Design the shaft that takes the drive from a gear reducer inside a tracked vehicle to the sprocket outside. Distances run outward from the vehicle's middle. The reducer's hollow output, bore 25 mm, reaches from 98 to 190; the sprocket's hub, also bore 25, from 350 to 395. Both have keyways for keys 8 × 7 mm, 63 and 36 long. Two bearings of bore 30 are centred at 223 and 325, and a lip seal for 30 mm runs at 242 to 249. M10 screws with large washers pull reducer and hub endwise against the shaft. Peak torque is 130 N m, and the track pulls sideways with up to 3.7 kN at 377. The shaft goes in from outside, after the bearings and reducer. Grit and water reach the outer end. The yearly need is 24.

The sideways pull acts 52 mm beyond the outer bearing: 3,700 × 52 = 192 N m, or 73 MPa in a 30 mm shaft. In the hub, where the shaft is 25 and has a keyway, bending and torque together make about 105 MPa. C45 yields at about three times that.

The shaft is 30 mm from 190 to 350 and 25 at both ends. The two steps are the shoulders for reducer and hub. The small inner end passes the bearings first, so the shaft slides in from outside.

It is 295 long and ends 1 mm short of the outer faces of reducer and hub. The washers therefore clamp those parts and not the shaft's ends, which are tapped M10, 24 deep.

The outer keyway is closed. The inner one runs out at the end, so its key can be pushed in once the reducer is in place. After turning and milling, the 30 mm length is ground for seal and bearings.

The part in FreeCAD (millimetres):

```python
"""Drive shaft."""

import FreeCAD as App
import Part
from FreeCAD import Vector

UP = Vector(0, 0, 1)
DOWN = Vector(0, 0, -1)
PITCH = {3: 0.5, 4: 0.7, 5: 0.8, 6: 1, 8: 1.25, 10: 1.5, 12: 1.75, 16: 2}
SLIP = 0.01
KEY_W = 8
KEY_H = 7
KEY_SUNK = 4
REDUCER_X = 144
REDUCER_W = 92
REDUCER_INNER_X = REDUCER_X - REDUCER_W / 2
SHAFT_D, SHAFT_SEAT, SHAFT_SHOULDER, SHAFT_END, INNER_KEY, OUTER_KEY = 30, 25, 350, 394, 63, 36
OUTER_KEY_X = SHAFT_END - 3 - OUTER_KEY / 2


def turn(profile):
    """Revolves (radius, z) corners about z."""
    points = [Vector(r, 0, z) for r, z in profile]
    face = Part.Face(Part.makePolygon(points + points[:1]))
    return face.revolve(Vector(0, 0, 0), UP, 360)


def drill(shape, points, way, diameter, depth):
    for p in points:
        shape = shape.cut(Part.makeCylinder(diameter / 2, depth, Vector(*p), way))
    return shape


def tap(shape, points, way, size, depth, blind=True):
    """A tapped hole; a blind one is drilled three pitches deeper."""
    shape = drill(shape, points, way, size, depth)
    if blind:
        shape = drill(shape, points, way, size - PITCH[size], depth + 3 * PITCH[size])
    return shape


def keyway(middle, length):
    """A round-ended slot along z, cut from the +x side."""
    x, r = SHAFT_SEAT / 2 - KEY_SUNK, KEY_W / 2
    low, high = middle - length / 2 + r, middle + length / 2 - r
    a, b = Vector(x, -r, low), Vector(x, r, low)
    c, d = Vector(x, r, high), Vector(x, -r, high)
    wire = Part.Wire([
        Part.Arc(a, Vector(x, 0, low - r), b).toShape(),
        Part.LineSegment(b, c).toShape(),
        Part.Arc(c, Vector(x, 0, high + r), d).toShape(),
        Part.LineSegment(d, a).toShape(),
    ])
    return Part.Face(wire).extrude(Vector(KEY_H, 0, 0))


SHAFT_START, SHAFT_STEP = REDUCER_INNER_X + 1, REDUCER_X + REDUCER_W / 2


def drive_shaft_profile(allowance=0):
    """The long diameter, on which the seal runs, is ground."""
    small, large = SHAFT_SEAT / 2 - SLIP, SHAFT_D / 2 - SLIP + allowance
    return [(0, SHAFT_START), (small - 1, SHAFT_START), (small, SHAFT_START + 1), (small, SHAFT_STEP), (SHAFT_D / 2 - 1, SHAFT_STEP), (large, SHAFT_STEP + 2 + 2 * allowance),
            (large, SHAFT_SHOULDER), (small, SHAFT_SHOULDER), (small, SHAFT_END - 1), (small - 1, SHAFT_END), (0, SHAFT_END)]


shaft = turn(drive_shaft_profile())
for middle, length in ((REDUCER_INNER_X + INNER_KEY / 2 - KEY_W / 2, INNER_KEY + KEY_W), (OUTER_KEY_X, OUTER_KEY)):
    shaft = shaft.cut(keyway(middle, length))
shaft = tap(shaft, [(0, 0, SHAFT_START)], UP, 10, 24)
shaft = tap(shaft, [(0, 0, SHAFT_END)], DOWN, 10, 24)

result = shaft.removeSplitter()
Part.show(result)
```
